At its dock the AGV charges at 29 V and 40 A. Design the contact on the vehicle's side.

It sits in a plastic block 12 mm thick, in an 8.2 mm hole, with neighbours 40 mm away on the same line. The skirt's outer face lies 1.5 mm in front of the block, and the dock's sprung contact needs a flat, bare face that stands proud of it. Behind the block the lead arrives in a cable eye with an 8.4 mm bore, 1.5 mm thick. Its contact pressure must not pass through the plastic, which creeps.

The face is wiped with disinfectant and touched several times a day. 180 a year.

Head and stud are one piece, turned from copper, so no joint lies between the contact's face and its thread. Silver plating of 5 µm keeps the face conductive despite air and disinfectant.

The head is 24 mm across and 8 mm high. It stands 6.5 mm proud of the skirt, and 16 mm of air separates it from the next head. Its edge is chamfered by 1 mm, so the sprung contact doesn't catch.

An M8 stud passes the 8.2 mm hole. Its stress area of 36.6 mm² carries 40 A at 1.1 A/mm². It is 31 mm long: 12 mm for the block, 15.9 mm for a washer, a thin nut, the eye, a spring washer and a nut, and 3.1 mm to spare. The eye is squeezed between the two nuts, so its pressure stays in metal.

The model, in build123d:

```python
"""Charging contact."""

from functools import cache
from math import radians, tan
from build123d import *

CHARGE_STUD = 31


def rounded(points, radii):
    """Draws a line through the points into the open BuildLine, with a radius at each corner."""
    points = [Vector(*p[:2]) for p in points]
    here = points[0]
    for before, corner, after, radius in zip(points, points[1:], points[2:], radii):
        a, b = (before - corner).normalized(), (after - corner).normalized()
        reach = radius / tan(radians(a.get_angle(b)) / 2)
        if (corner + a * reach - here).length > 1e-6:
            Line(here, corner + a * reach)
        here = corner + b * reach
        if radius:
            TangentArc(corner + a * reach, here, tangent=-a)
    if (points[-1] - here).length > 1e-6:
        Line(here, points[-1])


def outline(points):
    """A face from corners (u, v) or (u, v, radius)."""
    start = [(a + b) / 2 for a, b in zip(points[0][:2], points[-1][:2])]
    with BuildSketch(mode=Mode.PRIVATE) as sketch:
        with BuildLine() as line:
            rounded([start, *points, start], [p[2] if len(p) > 2 else 0 for p in points])
        make_face(line.edges())
    return sketch.sketch


def turned(profile, place=Location(), mode=Mode.ADD):
    """Revolves (diameter, z) corners about the z axis of a place."""
    half = Plane.XZ * outline([(d / 2, *rest) for d, *rest in profile])
    revolve(place * half, Axis(place.position, Plane(place).z_dir), mode=mode)


@cache
def make_charging_contact():
    with BuildPart() as contact:
        turned([(0, 8), (22, 8), (24, 7), (24, 0), (8, 0), (8, 1 - CHARGE_STUD), (6, -CHARGE_STUD), (0, -CHARGE_STUD)])
    return contact.part


result = make_charging_contact()
```
